This part roofs the dark chamber of a gel imager and carries its optics. Positions are from the lens axis, back and left positive.

- Chamber screws, M3: 174 mm each side at -81, 12 and 104 mm; 60 mm each side at -89 mm.
- The lens looks down through a 36 mm opening. Its bridge, about 2 kg with camera and motors, takes M3 screws at (±61, ±55).
- A motor at (0, 52), pilot 22 mm, screws on a 26 mm square, turns a filter wheel 1.3 mm below this part. Its M8x1 sensor screws into this part at (0, 123).
- Four 12 mm lasers stand at (±66, ±125), tilted 30 degrees toward the axis, and poke through. Each is held in a block on top of this part, which takes two M3 screws from below, 13 mm to either side of the laser, square to the line to the axis.
- A control board screws on at 74 and 152 mm, 0 and ±77 mm across; the rear panel at (149, ±92).
- Two 9 mm cable grommets at (107, ±148).
- Room: -97 to 159 mm, 363 mm wide.
- No stray light. 600 a year.

Lens, wheel and lasers must keep their places relative to each other, so they share one flat plate. It is 5 mm 6061-T6, laser cut, drilled, tapped and anodised black against stray light.

The thickness serves twice. Twelve M3 holes are tapped straight into it, with at least 1.5 diameters of thread. And it stays stiff: taken as a plain strip 230 mm wide over 348 mm, it sags about 0.1 mm under the bridge's 20 N, little beside the wheel's 1.3 mm gap.

The wheel motor's screws are countersunk from below, since ordinary heads would foul the wheel. The lens hole is 38 mm, just over the lens's opening.

Each laser passes through a slot of 18 x 13 mm that points at the axis. A 12 mm barrel tilted 30 degrees needs 12 / cos 30° + 5 x tan 30° = 16.7 mm of length.

The main plate is 230.5 x 362 mm. A tongue 204 mm wide runs 23 mm further back to take the board's rear screws and the panel's.

The model, in CadQuery:

```python
"""Deck."""

from math import atan2, degrees, radians, tan
import cadquery as cq

SIDES = (-1, 1)
M3 = 3
M3_CLEAR = 3.4
GROMMET = 9
WALL = 3.5
JAMB = 34
T = 1.5
ROOF = 350
DECK_T = 5
FRAME = JAMB + WALL
CHAMBER_X = 256
FLANGE_Y = 181
PANEL_X = 297
DECK = ROOF + DECK_T
WALL_END = CHAMBER_X + 14
AXIS_X = 136  # the optical axis
WHEEL_PITCH = 52
LENS_HOLE = 38
HOME_R = 71
BRIDGE_HALF = 53
LASER_X = 66
LASER_Y = 125
LASER_TILT = 30
LASER_D = 12
BOARD, BOARD_X = (88, 164), 249


def grid(a, b, x=0, y=0):
    """Four places on a rectangle a by b."""
    return [(x + i * a / 2, y + j * b / 2) for i in SIDES for j in SIDES]


LASER_FEET = [(i * LASER_X, j * LASER_Y) for i, j in ((-1, -1), (1, 1), (-1, 1), (1, -1))]
SENSOR_AT = (AXIS_X, WHEEL_PITCH + HOME_R)
DECK_GROMMETS = [(243, s * 148) for s in SIDES]
DECK_SCREWS = [(x, s * 174) for x in (55, 148, 240) for s in SIDES] + [(47, s * 60) for s in SIDES]
TAB_SCREWS = [(285, s * 92) for s in SIDES]
BRIDGE_SCREWS = grid(2 * BRIDGE_HALF + 16, 110, AXIS_X)
BOARD_HOLES = [(BOARD_X + i * (BOARD[0] / 2 - 5), j * (BOARD[1] / 2 - 5)) for i in SIDES for j in (-1, 0, 1)]

half = [(FRAME + T + 0.5, FLANGE_Y), (WALL_END, FLANGE_Y), (WALL_END, 102), (PANEL_X - 4, 102)]
part = (
    cq.Workplane("XY", origin=(0, 0, ROOF))
    .polyline(half + [(x, -y) for x, y in half[::-1]])
    .close()
    .extrude(DECK_T)
    .edges("|Z")
    .edges("not <X")
    .fillet(3)
    .edges("|Z")
    .edges("<X")
    .fillet(2)
)

# laser slots, each with its two block screws
shift = DECK_T / 2 * tan(radians(LASER_TILT))
for x, y in LASER_FEET:
    foot = (
        cq.Workplane("XY", origin=(AXIS_X + x, y, ROOF))
        .transformed(rotate=(0, 0, degrees(atan2(y, x))))
        .pushPoints([(-shift, 0)])
        .slot2D(18, LASER_D + 1)
        .pushPoints([(0, s * 13) for s in SIDES])
        .circle(M3_CLEAR / 2)
        .extrude(DECK_T)
    )
    part = part.cut(foot)

part = (
    part.copyWorkplane(cq.Workplane("XY", origin=(0, 0, DECK)))
    .pushPoints([(AXIS_X, 0)])
    .hole(LENS_HOLE)
    .pushPoints([(AXIS_X, WHEEL_PITCH)])
    .hole(22.4)
    .pushPoints(DECK_GROMMETS)
    .hole(GROMMET)
    .pushPoints([SENSOR_AT])
    .hole(8)
    .pushPoints(DECK_SCREWS)
    .hole(M3_CLEAR)
    .pushPoints(BRIDGE_SCREWS + TAB_SCREWS + BOARD_HOLES)
    .hole(M3)
)

# motor screws, countersunk from below
underside = cq.Plane(origin=(AXIS_X, WHEEL_PITCH, ROOF), xDir=(1, 0, 0), normal=(0, 0, -1))
result = (
    part.copyWorkplane(cq.Workplane(underside))
    .pushPoints(grid(26, 26))
    .cskHole(M3_CLEAR, 6.8, 90)
)
```
